A glass cell is steadied by a ring on an arm, and the arm stands on a post. This part surrounds the post's steel rod and carries the arm. Datum: the deck's top face, on the rod's axis.

- Rod: 12 mm across up to 65.5 mm, then an M8 stud that passes up through the arm. A cap on the stud clamps everything down.
- Deck: a round rim 25 mm across and 4 mm high. Beside it is a key 3 mm wide and 4 mm high, from 11.2 to 15.2 mm off the axis, square to the arm.
- Arm: underside at 69.5 mm, in a pocket 29.6 mm across and 5.5 mm deep. Two 4 mm pegs point down, 9 mm either side of the axis along the arm.
- The arm must not swing round.
- A hand may push down with 50 N, 122 mm from the axis: 6.1 N m.
- Solvent splashes and ethanol wiping.
- We build 1,000 a year.

The sleeve sets the arm's height, stops it turning and shares the 6.1 N m with the rod. It is an ABS moulding, 69.5 mm high.

Its top is 2.5 mm thick, so its underside is at 67 mm, 1.5 mm above the rod's shoulder. The cap's clamping force therefore goes through the sleeve and not into that shoulder. Without the gap the sleeve could be loose and the thin stud would bend alone.

The outside tapers from 30.6 mm to 29.2 mm, which releases it from the mould and fits the arm's pocket. The wall is 2.5 mm. If the sleeve took all the bending, its narrow upper end would see 6,100 N mm / 1,300 mm³ = 4.7 MPa, which is low for ABS. How well the clamping shares the load is to be tested.

The solvent is largely methanol, which like ethanol can craze ABS under lasting tension. Here the clamping presses the wall together, and a hand pulls on it only briefly. A clamped sleeve is still to be splashed and wiped in a test before the mould is made, since PBT, the alternative, shrinks more.

The foot fits over the deck's rim, which centres it. A 3.2 mm notch takes the key. It lies square to the arm, where bending stresses the wall least. Two 4.2 mm holes in the top take the arm's pegs.

The model, in build123d:

```python
"""Post sleeve."""

from build123d import *

CUT = Mode.SUBTRACT
SHUT_OFF = 3
DECK_Z = 136
POST_D = 30
HOLDER_TOP = 208
HOLDER_WALL = 2.5
POST_KEY, POST_PEG, POST_PEG_X = (3, 4), 4, 9  # the deck keys the sleeve, and the sleeve the holder


def spun(skin):
    """A round body from the (r, z) corners of its skin, bottom to top; a third number rounds a corner."""
    corners = [(0, skin[0][1])] * bool(skin[0][0]) + [c[:2] for c in skin] + [(0, skin[-1][1])] * bool(skin[-1][0])
    with BuildPart() as body:
        with BuildSketch(Plane.XZ) as section:
            Polygon(*corners, align=None)
            for r, z, radius in (c for c in skin if len(c) == 3):
                fillet(section.vertices().sort_by_distance((r, z, 0))[0], radius)
        revolve(axis=Axis.Z)
    return body.part


def hollow(outer, *rooms):
    with BuildPart() as body:
        add(spun(outer))
        for room in rooms:
            add(spun(room), mode=CUT)
    return body.part


def rod(d, z0, z1, x=0, y=0):
    return Pos(x, y, min(z0, z1)) * Solid.make_cylinder(d / 2, abs(z1 - z0))


def pad(w, h, r, z0, z1, x=0, y=0, taper=0):
    """A rounded rectangle, extruded from z0 to z1."""
    with BuildPart() as body:
        with BuildSketch(Plane((x, y, z0))):
            RectangleRounded(w, h, r)
        extrude(amount=z1 - z0, taper=taper)
    return body.part


def post_key(play):
    return pad(POST_KEY[0] + 2 * play, 4 + 8 * play, 1, -1, POST_KEY[1] + 2 * play, 0, POST_D / 2 - 1.8, taper=SHUT_OFF)


POST_H = HOLDER_TOP - HOLDER_WALL - DECK_Z

r = POST_D / 2
with BuildPart() as sleeve:
    add(hollow([(r + 0.3, 0), (r - 0.4, POST_H)], [(r - 2.2, 0), (r - 2.9, POST_H - 2.5), (4.2, POST_H - 2.5), (4.2, POST_H)]))
    add([post_key(0.1)] + [rod(POST_PEG + 0.2, POST_H - 3, POST_H, s * POST_PEG_X) for s in (-1, 1)], mode=CUT)

result = sleeve.part
```
